- Carries the front eye of a levelling rod beside a robot's wrist.
- Datum: the milled face of the wrist's aluminium lug; distances run outward from it along the stud's axis.
- Lug: 44 mm across, 20 thick, with a 20 mm bore 10 deep, then a 9 mm hole right through.
- Rod eye: begins at 36.5 with an opening of 23 mm. Two bearings, 15 × 28 × 7, lie side by side from 40 to 54. Their inner rings must be clamped by an 18 mm washer.
- Worst load: about 5.1 kN across, in the bearings' middle, when the rod lands on its stop. In normal work it stays well below 1 kN.
- Made for 400 robots a year, one each.

The eye stands well clear of the lug, so the stud is a cantilever: 5.1 × 47 = 240 N m at the lug. A body of 40 mm, 35 long, spreads that over the soft aluminium. A spigot 9 mm long centres it, and one M8 bolt from behind pulls it home. Holding 240 N m at a radius of 20 takes 12 kN, and the bolt gives about 18. One edge may lift in a hard landing, but the joint holds.

Beyond the body an 18 mm shank passes the eye's opening and ends in the shoulder for the bearings. The journal is 13.8 mm long, 0.2 short of the two rings, so the washer clamps them and not the stud. Bending is about 108 MPa at the roots of both shank and journal, which C45 bears easily.

Everything is turned on one axis. Two milled flats, 36 across, take the spanner while the bolt is tightened.

The part in build123d (millimetres):

```python
"""Wrist stud. The lug's face is z = 0: the spigot points up, and the brief's outward distances run down, along -z.
The _Y values are places across the robot, where the lug's face lies at -70."""

import math
from collections import namedtuple
from build123d import *

UP = (0, 0, 1)
DOWN = (0, 0, -1)
FRONT = (1, 0, 0)
FAR = (0, 1, 0)
ROD_Y = -119  # middle plane of both rods
STOCK = 3
LEAD = 0.5
PLAY = 0.02  # of pilots, taken off the shaft
SLIP = 0.01
PITCH = {3: 0.5, 4: 0.7, 5: 0.8, 6: 1, 8: 1.25, 10: 1.5, 12: 1.75, 14: 2}
TAP_DRILL = {3: 2.5, 4: 3.3, 5: 4.2, 6: 5, 8: 6.8, 10: 8.5, 12: 10.2, 14: 12}
DRILL_POINT = 140
Bearing = namedtuple("Bearing", "bore outside width")
ROD_BEARING = Bearing(15, 28, 7)
BRACKET_Y = -133
LUG_Y = (-70, -50)
ROD = 25
EYE_LIP = 3.5
PIN_SHANK = 18


def on(origin, out, x_dir=None):
    """A plane at origin whose z points along out."""
    return Plane(origin, x_dir=x_dir or (FAR if abs(Vector(out).X) > 0.99 else (Vector(FRONT) - Vector(out) * Vector(out).X).normalized()), z_dir=out)


def stretches(points, closed=True):
    """Lines and arcs (start, middle or None, end) through points; a third number rounds that corner, or chamfers it if negative."""
    knots = []
    for k, point in enumerate(points):
        here, size = Vector(*point[:2]), point[2] if len(point) > 2 else 0
        if not size or not closed and k in (0, len(points) - 1):
            knots.append((here, None, here))
            continue
        back, ahead = ((Vector(*points[(k + step) % len(points)][:2]) - here).normalized() for step in (-1, 1))
        half = math.radians(back.get_angle(ahead)) / 2
        leg = size / math.tan(half) if size > 0 else -size
        crown = here + (back + ahead).normalized() * (size / math.sin(half) - size) if size > 0 else None
        knots.append((here + back * leg, crown, here + ahead * leg))
    found = [part for k, knot in enumerate(knots) for part in (knot, (knot[2], None, knots[(k + 1) % len(knots)][0]))]
    return [part for part in (found if closed else found[:-1]) if (part[0] - part[2]).length > 1e-6]


def outline(points, plane=Plane.XY):
    return plane * Face(Wire([Edge.make_three_point_arc(a, m, b) if m else Edge.make_line(a, b) for a, m, b in stretches(points)]))


def oblong(x0, x1, y0, y1, radius=0):
    return [(x0, y0, radius), (x1, y0, radius), (x1, y1, radius), (x0, y1, radius)]


def spin(profile, plane=Plane.XY, mode=Mode.ADD):
    """Revolves a profile of (radius, height) about the plane's z."""
    return revolve(plane * outline(profile, Plane.XZ), Axis(plane.origin, plane.z_dir), mode=mode)


Cut = namedtuple("Cut", "kind at out size depth rise through extra", defaults=(0, False, 0))


def faced(at, out, size, rise=2 * STOCK, corner=0):
    return Cut("face", at, out, size, 0, rise, False, corner)


def tapped(at, out, d, depth, through=False, pitch=None):
    return Cut("tap", at, out, d, depth, 0, through, pitch or PITCH[d])


def core_drill(cut):
    """Diameter and depth of the drilling under a tap or a reamer."""
    if cut.kind == "tap":
        return TAP_DRILL[cut.size] if cut.extra == PITCH.get(cut.size) else cut.size - cut.extra, cut.depth + 2 * cut.extra
    return round(cut.size - 0.2, 1), cut.depth + 1


def cutter(cut):
    """The metal that a feature takes away."""
    place = on(cut.at, cut.out)
    if isinstance(cut.size, tuple):
        return Solid.extrude(outline(oblong(-cut.size[0] / 2, cut.size[0] / 2, -cut.size[1] / 2, cut.size[1] / 2, cut.extra), place), place.z_dir * cut.rise)
    r, cone = cut.size / 2, 1 / math.tan(math.radians(DRILL_POINT / 2))
    if cut.kind == "face":
        side = [(r, cut.rise), (r, 0), (0, 0)]
    elif cut.kind == "pocket":
        side = [(r, cut.rise), (r, -cut.depth, cut.extra), (0, -cut.depth)]
    elif cut.kind == "seat":
        side = [(r + cut.extra, 0)] * (cut.extra > 0) + [(r, -cut.extra), (r, -cut.depth), (0, -cut.depth)]
    elif cut.through:
        side = [(r, 0), (r, -cut.depth), (0, -cut.depth)]
    elif cut.kind == "drill":
        side = [(r, 0), (r, -cut.depth), (0, -cut.depth - r * cone)]
    else:
        d, deep = core_drill(cut)
        side = [(r, 0), (r, -cut.depth), (d / 2, -cut.depth), (d / 2, -deep), (0, -deep - d / 2 * cone)]
    return Solid.revolve(place * outline([(0, side[0][1]), *side], Plane.XZ), 360, Axis(place.origin, place.z_dir))


def machine(cuts):
    """Takes the features off the part in hand: faces first, then pockets and seats, then holes."""
    for kinds in (("face",), ("pocket",), ("seat",), ("drill", "ream", "tap")):
        if tools := [cutter(cut) for cut in cuts if cut.kind in kinds]:
            add(tools, mode=Mode.SUBTRACT)


ROD_GAP = ROD_Y - ROD / 2 - BRACKET_Y  # between an eye and what carries it
JOURNAL = 2 * ROD_BEARING.width - 0.2  # short, so that the washer clamps the rings


def journal_end(shoulder):
    """Shoulder and journal for a rod eye's bearings, downward from the shoulder."""
    return [((PIN_SHANK - PLAY) / 2, shoulder), ((ROD_BEARING.bore - SLIP) / 2, shoulder), ((ROD_BEARING.bore - SLIP) / 2, shoulder - JOURNAL, -LEAD), (0, shoulder - JOURNAL)]


STUD_BODY = LUG_Y[0] - (ROD_Y + ROD / 2) - ROD_GAP
WRIST_STUD = [(0, 9), (10 - PLAY / 2, 9, -LEAD), (10 - PLAY / 2, 0), (20, 0), (20, -STUD_BODY, -1), ((PIN_SHANK - PLAY) / 2, -STUD_BODY), *journal_end(-STUD_BODY - ROD_GAP - EYE_LIP)]
STUD_FLATS = 36  # for the spanner that holds it
WRIST_STUD_CUTS = [tapped((0, 0, 9), UP, 8, 17), tapped((0, 0, WRIST_STUD[-1][1]), DOWN, 6, 13), *[faced((0, way * STUD_FLATS / 2, -STUD_BODY / 2), (0, way, 0), (44, 18), 2.5) for way in (1, -1)]]
profile = WRIST_STUD
cuts = WRIST_STUD_CUTS

with BuildPart() as piece:
    spin(profile)
    machine(cuts)

result = piece.part
```
